Between an IEC 90 B5 motor and a gearbox sits a carrier for the gearbox's input shaft, 4,000 a year, which must come off complete with its shaft for a seal change. Measured from the motor face, the motor brings a 200 mm flange, a 130 mm spigot and four M10 screws on 165 mm at 45°; the shaft runs in a 68 x 15 mm bearing at 14 to 29 mm and a 52 x 15 mm one at 97 to 112 mm, with a 40 x 7 mm seal ending at 124 mm. The gearbox offers a flat face at 102 mm, a 64 mm bore beyond it and four M8 threads 82 mm apart across and 102 mm up. The motor weighs 20 kg with its centre 150 mm out, the smaller bearing carries about 1.8 kN, and the whole drive should be light.

I cast it in A356 as a bell with a slim neck, since only the motor flange needs the full 200 mm. The motor's weight puts about 50 Nm on the foot; the 63 mm neck with its 53 mm bore sees 4 MPa. Four 5 mm fins brace the bell to the 9 mm foot plate.

All bearings enter from the motor side, so the bores shrink from 68 to 53 to 52 mm. The large bearing is held between a shoulder and a circlip. The small one has a seat 19 mm long and can float 2 mm each way as the shaft warms.

The nose is 63.96 mm across, a sliding fit, with a groove for a 2 mm O-ring. The motor recess is 130.02 mm wide and 4 mm deep. M10 threads run 15 mm deep, into bosses behind the 11 mm flange.

CAD program (CadQuery, mm):

```python
"""Motor adapter."""

from math import radians, tan
import cadquery as cq

WALL, DRAFT, STOCK, BLEND = 5, 1.2, 1.5, 3
SLIP = 0.04
G7 = 0.02
M8_CLEAR = 9
LEAD_ANGLE, BORE_LEAD, SHAFT_LEAD = 30, 1.2, 3.2  # lead-ins for seals and bearings, DIN 3760
SOCKET_BEARING = (40, 68, 15)
NOSE_BEARING = (25, 52, 15)
IN_SEAL = (24, 40, 7)
HUB_CLIP = (58.8, 71, 2.5)
CLIP_PLAY = 0.1
SIDE = 63
DRILL_PAST = 3  # drilled depth beyond a thread or a reamed seat
STEP_OCTAGON = ((SIDE, 42), (52, 61))
BOLT_GRID = (82, 102)
ADAPTER_L, FOOT_PLATE_T = 102, 9
FLANGE_D, FLANGE_T, RECESS_D, RECESS_DEEP, MOTOR_PCD, MOTOR_TAP = 200, 11, 130 + G7, 4, 165, 15  # IEC 90 B5
STEP_R, STEP_Z, BELL_R, BEAD_R, BEAD_Z, DISH_Z, NECK_R = 78, 13.5, 72, (48, 67), 41.5, 34, 31.5
BELL_LUG, FLANGE_LUG = (63, 28, 76, 14, 36), (83, 24, 98, 13, 18)  # r, width, r, width, depth
MOTOR_BOSS_D, MOTOR_BOSS_Z = 17, 19
FIN_T, TOP_FIN, SIDE_FIN = 5, (65, 47), (46, 46)  # reach at the bead and at the foot plate
NOSE_D, NOSE_Z, BELL_HUB_R, BELL_HUB_Z = 64, 124, 40, 7
NOSE_GROOVE = (60.9, 105, 107.7)
SOCKET_BEARING_Z, NOSE_BEARING_Z, IN_SEAL_Z = 14, 97, NOSE_Z - IN_SEAL[2]  # the seal enters from the nose
COLLAR_Z, NOSE_CLIP_Z = SOCKET_BEARING_Z + SOCKET_BEARING[2], NOSE_BEARING_Z + NOSE_BEARING[2]
ADAPTER_SEATS = [(SOCKET_BEARING[1], BELL_HUB_Z, COLLAR_Z), (53, COLLAR_Z, NOSE_BEARING_Z - 2),
                 (NOSE_BEARING[1], NOSE_BEARING_Z - 2, NOSE_CLIP_Z + 2), (35, NOSE_CLIP_Z + 2, IN_SEAL_Z), (IN_SEAL[1], IN_SEAL_Z, NOSE_Z)]
HUB_GROOVE = (HUB_CLIP[1], SOCKET_BEARING_Z - HUB_CLIP[2], SOCKET_BEARING_Z + CLIP_PLAY)


def contour(steps, edge=0.5, bore=False, leads=()):
    """(r, z) along steps of (diameter, from, to), with a chamfer on each edge that stands out, and lead-ins at the ends 0 or -1."""
    way, points = -1 if bore else 1, []
    for i, (d, z0, z1) in enumerate(steps):
        a, b = (min(edge, max(way * (d - steps[k][0]) / 2, 0)) if 0 <= k < len(steps) else edge for k in (i - 1, i + 1))
        points += [(d / 2 - way * a, z0), (d / 2, z0 + a), (d / 2, z1 - b), (d / 2 - way * b, z1)]
    for end in leads:
        inward, lead = -1 if end else 1, BORE_LEAD if bore else SHAFT_LEAD
        r, z = steps[end][0] / 2, points[end][1]
        points[end], points[end + inward] = (r - way * lead * tan(radians(LEAD_ANGLE)), z), (r, z + inward * lead)
    return list(dict.fromkeys(points))


def turned(points):
    """The solid between a contour and the Z axis."""
    return cq.Workplane("XZ").polyline([(0, points[0][1]), *points, (0, points[-1][1])]).close().revolve()


def ring(bore, outside, width, z=0):
    return cq.Workplane("XY", origin=(0, 0, z)).circle(outside / 2).circle(bore / 2).extrude(width)


def octagon(corners):
    (a, b), (c, d) = corners
    return [(a, b), (c, d), (-c, d), (-a, b), (-a, -b), (-c, -d), (c, -d), (a, -b)]


def adapter_casting():
    rim, foot, (bead_in, bead_out) = FLANGE_D / 2 + STOCK, ADAPTER_L - FOOT_PLATE_T, BEAD_R
    mouth, floor, hub_z = RECESS_D / 2 - 3, DISH_Z - WALL - 1, BELL_HUB_Z - STOCK
    seat, neck, lip = (ADAPTER_SEATS[k][0] / 2 - STOCK for k in (0, 1, -2))
    outline = (
        cq.Workplane("XZ")
        .polyline([(bead_in, BEAD_Z), (bead_in - 0.5, DISH_Z), (NECK_R, DISH_Z), (NECK_R, foot + 1), (NOSE_D / 2 + 2, foot + 1),
                   (NOSE_D / 2 + STOCK, NOSE_Z + STOCK), (lip - 0.5, NOSE_Z + STOCK), (lip, NOSE_CLIP_Z), (neck - STOCK, NOSE_CLIP_Z),
                   (neck, COLLAR_Z - STOCK), (seat - 0.5, COLLAR_Z - STOCK), (seat, hub_z), (BELL_HUB_R, hub_z), (BELL_HUB_R + 1, floor),
                   (bead_in + WALL, floor), (bead_in + WALL + 1, BEAD_Z + 4), (bead_out - WALL - 1, BEAD_Z + 4), (mouth + 1, -STOCK),
                   (rim + 0.5, -STOCK), (rim, FLANGE_T), (STEP_R, FLANGE_T), (STEP_R - 1, STEP_Z), (BELL_R, STEP_Z), (bead_out, BEAD_Z)])
        .threePointArc(((bead_in + bead_out) / 2, BEAD_Z + (bead_out - bead_in) / 2 - 0.5), (bead_in, BEAD_Z))
        .close()
    )
    section = cq.Face.makeFromWires(outline.val())
    section = section.fillet2D(BLEND, [v for v in section.Vertices() if round(v.Z, 1) in (DISH_Z, floor, BEAD_Z + 4)])
    casting = cq.Workplane("XZ").newObject([section]).revolve()

    foot_plate = (
        cq.Workplane("XY", origin=(0, 0, foot))
        .polyline(octagon(STEP_OCTAGON)).close()
        .extrude(FOOT_PLATE_T + STOCK, taper=DRAFT)
    )
    casting = casting.union(foot_plate).cut(turned([(neck, COLLAR_Z - STOCK), (neck - STOCK, NOSE_CLIP_Z)]))

    for r0, w0, r1, w1, depth in (BELL_LUG, FLANGE_LUG):
        lug = (
            cq.Workplane("XY", origin=(0, 0, FLANGE_T))
            .polyline([(r0, -w0 / 2), (r1, -w1 / 2), (r1, w1 / 2), (r0, w0 / 2)]).close()
            .extrude(depth - FLANGE_T, taper=DRAFT)
        )
        for angle in (0, 90, 180, 270):
            casting = casting.union(lug.rotate((0, 0, 0), (0, 0, 1), angle))

    bosses = (
        cq.Workplane("XY", origin=(0, 0, FLANGE_T))
        .polarArray(MOTOR_PCD / 2, 45, 360, 4)
        .circle(MOTOR_BOSS_D / 2)
        .extrude(MOTOR_BOSS_Z - FLANGE_T, taper=DRAFT)
    )
    casting = casting.union(bosses)

    for plane, (at_bead, at_foot) in (("YZ", TOP_FIN), ("XZ", SIDE_FIN)):
        fin = (
            cq.Workplane(plane)
            .polyline([(NECK_R - 1, DISH_Z - 1), (bead_in + 2, DISH_Z - 1), (bead_in + 2, BEAD_Z + WALL), (at_bead, BEAD_Z + WALL),
                       (at_foot, foot), (NECK_R - 1, foot)])
            .close()
            .extrude(FIN_T / 2, both=True)
        )
        casting = casting.union(fin).union(fin.rotate((0, 0, 0), (0, 0, 1), 180))

    for z in (FLANGE_T, foot):
        level = [f for f in casting.faces("|Z").vals() if abs(f.Center().z - z) < 0.01]
        face = max(level, key=lambda f: f.Area())
        casting = casting.newObject([e for w in face.innerWires() for e in w.Edges()]).fillet(BLEND / 2)
    return casting


adapter = (
    adapter_casting()
    .intersect(turned(contour([(FLANGE_D, 0, ADAPTER_L), (NOSE_D - SLIP, ADAPTER_L, NOSE_Z)])))
    .cut(cq.Workplane("XY").circle(RECESS_D / 2).extrude(RECESS_DEEP))
    .cut(cq.Workplane("XY").circle(BELL_HUB_R + 2).extrude(BELL_HUB_Z))
    .cut(turned(contour(ADAPTER_SEATS, bore=True, leads=[-1])))
    .cut(turned(contour([HUB_GROOVE], 0)))
    .cut(ring(NOSE_GROOVE[0], NOSE_D + 1, NOSE_GROOVE[2] - NOSE_GROOVE[1], NOSE_GROOVE[1]))
)

motor_holes = cq.Workplane("XY").polarArray(MOTOR_PCD / 2, 45, 360, 4)
adapter = adapter.cut(motor_holes.circle(10 / 2).extrude(MOTOR_TAP))
motor_holes = cq.Workplane("XY").polarArray(MOTOR_PCD / 2, 45, 360, 4)
adapter = adapter.cut(motor_holes.circle(8.5 / 2).extrude(MOTOR_TAP + DRILL_PAST))

bolt_holes = (
    cq.Workplane("XY", origin=(0, 0, ADAPTER_L))
    .rarray(*BOLT_GRID, 2, 2)
    .circle(M8_CLEAR / 2)
    .extrude(-FOOT_PLATE_T)
)
result = adapter.cut(bolt_holes)
```
